For a toy quadcopter's removable pack we need 200,000 tamper-proof boxes a year, in a 25.4 mm bay, at least 1 mm off the floor (z 0, origin at the rotor centre, nose toward -y). Inside go a 20 x 35 x 7.5 mm pouch cell that may swell by 1 mm and, over it, a charge board 20.6 mm wide, from y -0.1 aft 22.6, 0.8 thick, reaching y 4.5, with 1.5 mm holes at ±8.7, -15.3, a lamp shining down at -2, -15, and sockets flush with the front, y -18.5: USB-C, 8.94 x 3.26 mm, at x -2.1, whose plug pushes with 20 N, and a 5 mm wide one at x 5.15. An ABS lid closes it at z 12.7, and the bay's four claws, 3 mm long, 1.4 high and 1 deep, pass its sides at y -8.5 and 13.5, then run 4 mm aft under the lid's edge.

To be closed for good, the box is moulded in ABS like its lid, so the two can be welded by ultrasound.

It measures 25 x 42 mm with 1 mm walls and floor, its underside at z 1.6. The cell lies on the floor with about 0.5 mm at each side where the wall steps in. The board rests at z 11.1 on two posts and two shelves, 1 mm above the cell, which leaves room to swell.

Pins of 1.4 mm on the posts enter the board's holes and take the plug's push. It comes 2.1 mm off the middle, so the pin at x -8.7 bears the most, 20 N x 10.8 / 17.4 = 12.4 N; 0.4 mm up, that gives 4.96 N mm / 0.27 mm³ = 18 MPa. Ribs from the front wall through the posts stop the cell.

Notches 5 mm long let the claws past. Behind each, a rebate runs aft under the lid's edge, and the wall steps inward there to stay closed. A 1.2 mm hole in the floor shows the lamp.

The model, in build123d:

```python
"""Battery case."""

import functools
from build123d import *

WALL = 1
PLAY = 0.1
CUP_LEAD = 0.3
BOARD_T = 0.8
REST_D = 2.4
PIN_D = 1.4
TRAY_Z = 13.8
PLINTH_Z = 11.3
CLAW_L = 3
PACK_SLIDE = 4
PACK_W, PACK_L, PACK_Y, PACK_Z, PACK_R, PACK_EDGE_R, PACK_DRAFT = 25, 42, 2.5, 1.6, 1.2, 0.4, 0.5
PACK_PLAY = 0.2  # on each side, in the bay
PACK_FRONT_Y, LID_TOP_Z, FLOOR_Z = PACK_Y - PACK_L / 2, TRAY_Z - PLAY, PACK_Z + WALL
LID_Z, TRACK_Z = LID_TOP_Z - WALL, PLINTH_Z - PACK_PLAY
NOTCH_W, NOTCH_YS, NOTCH_X = 5, (PACK_Y - 11, PACK_Y + 11), 11.5
TRACK_L = PACK_SLIDE + CLAW_L / 2 + PACK_PLAY + NOTCH_W / 2  # a notch and the rebate behind it
LAMP_AT, LAMP_HOLE_D = (-2, -15), 1.2
HOOD_Z = 16.2
CELL_L = 35
CELL_T = 7.5
CELL_PLAY, CELL_SWELL = 0.4, 1  # at each end; above it
CELL_Y = PACK_Y + PACK_L / 2 - WALL - PLAY - CELL_PLAY - CELL_L / 2
CELL_TOP_Z = FLOOR_Z + CELL_T
CHARGER_Z = CELL_TOP_Z + CELL_SWELL
CHARGER_TOP_Z = CHARGER_Z + BOARD_T
CHARGER_PINS = [(-8.7, -15.3), (8.7, -15.3)]
SHELF_Y = 2
USB_W = 8.94
USB_H = 3.26
USB_X = -2.1
SOCKET_X = 5.15
SOCKET_W = 5
SOCKET_L = 6
STANDING = (Align.CENTER, Align.CENTER, Align.MIN)


def level(z):
    return Plane.XY.offset(z)


def pack_outline(z, inset=0):
    with BuildSketch(level(z)) as outline:
        with Locations((0, PACK_Y)):
            RectangleRounded(PACK_W - 2 * inset, PACK_L - 2 * inset, max(PACK_R - inset, WALL / 2))
    return outline.sketch


def notches(z, length, grow=0):
    """Four patches at the pack's sides, each from the front of a notch aft."""
    with BuildSketch(level(z)) as patches:
        with Locations(*[(side * (NOTCH_X + WALL), y + (length - NOTCH_W) / 2) for y in NOTCH_YS for side in (1, -1)]):
            Rectangle(2 * (WALL + grow), length + 2 * grow)
    return patches.sketch


def make_socket_openings():
    """The room for both sockets in the front of case and lid."""
    with BuildPart() as openings:
        with BuildSketch(Plane.XZ.offset(-PACK_FRONT_Y)):
            with Locations((USB_X, CHARGER_TOP_Z + USB_H / 2)):
                RectangleRounded(USB_W + 2 * PLAY, USB_H + PLAY, USB_H / 3)
            with Locations(((SOCKET_X + USB_X) / 2, CHARGER_TOP_Z - PLAY / 2)):
                Rectangle(SOCKET_X - USB_X, USB_H + PLAY, align=(Align.CENTER, Align.MIN))
        extrude(amount=WALL + PLAY, both=True)
        with Locations((SOCKET_X, PACK_FRONT_Y - WALL, CHARGER_TOP_Z - PLAY / 2)):
            Box(SOCKET_W + 2 * PLAY, SOCKET_L + WALL + PLAY, HOOD_Z - CHARGER_Z, align=(Align.CENTER, Align.MIN, Align.MIN))
    return openings.part


@functools.cache
def make_battery_case():
    openings = make_socket_openings()
    with BuildPart() as case:
        extrude(pack_outline(LID_Z), amount=PACK_Z - LID_Z, taper=PACK_DRAFT)
        fillet(case.edges().group_by(Axis.Z)[0], PACK_EDGE_R)
        extrude(pack_outline(LID_Z, WALL), amount=FLOOR_Z - LID_Z, taper=PACK_DRAFT, mode=Mode.SUBTRACT)
        fillet(case.faces().filter_by(Plane.XY).sort_by(Axis.Z)[1].edges(), WALL / 3)
        # The wall steps in behind each notch and its rebate, and centres the cell
        with BuildSketch(level(LID_Z)):
            add(notches(0, TRACK_L, WALL - PLAY / 2))
            add(pack_outline(0, WALL / 2), mode=Mode.INTERSECT)
        extrude(amount=FLOOR_Z - LID_Z, taper=-PACK_DRAFT)
        # The bay's claws pass down the notches, and along the rebates under the lid's edge
        extrude(notches(LID_Z, NOTCH_W), amount=PACK_Z - LID_Z, taper=-PACK_DRAFT, mode=Mode.SUBTRACT)
        extrude(notches(LID_Z, TRACK_L), amount=TRACK_Z - LID_Z, mode=Mode.SUBTRACT)
        # The charge board lies on two posts, whose ribs stop the cell, and on two shelves
        with BuildSketch(level(CHARGER_Z)):
            with Locations(*CHARGER_PINS):
                Circle(REST_D / 2)
            with Locations(*[(x, PACK_FRONT_Y + WALL / 2) for x, y in CHARGER_PINS]):
                Rectangle(WALL - PLAY, CELL_Y - CELL_L / 2 - CELL_PLAY - PLAY - PACK_FRONT_Y - WALL / 2, align=(Align.CENTER, Align.MIN))
            with GridLocations(2 * NOTCH_X - WALL / 2, 0, 2, 1):
                with Locations((0, SHELF_Y)):
                    Rectangle(1.4 * WALL, WALL)
        extrude(amount=FLOOR_Z - CHARGER_Z, taper=-PACK_DRAFT)
        with Locations(*[(x, y, CHARGER_Z) for x, y in CHARGER_PINS]):
            Cylinder(PIN_D / 2, BOARD_T, align=STANDING)
        with Locations(*[(x, y, CHARGER_TOP_Z) for x, y in CHARGER_PINS]):
            Cone(PIN_D / 2, PIN_D / 2 - CUP_LEAD, 2 * CUP_LEAD, align=STANDING)
        add(openings, mode=Mode.SUBTRACT)
        with Locations((*LAMP_AT, FLOOR_Z)):
            Hole(LAMP_HOLE_D / 2, WALL)
    return case.part


result = make_battery_case()
```
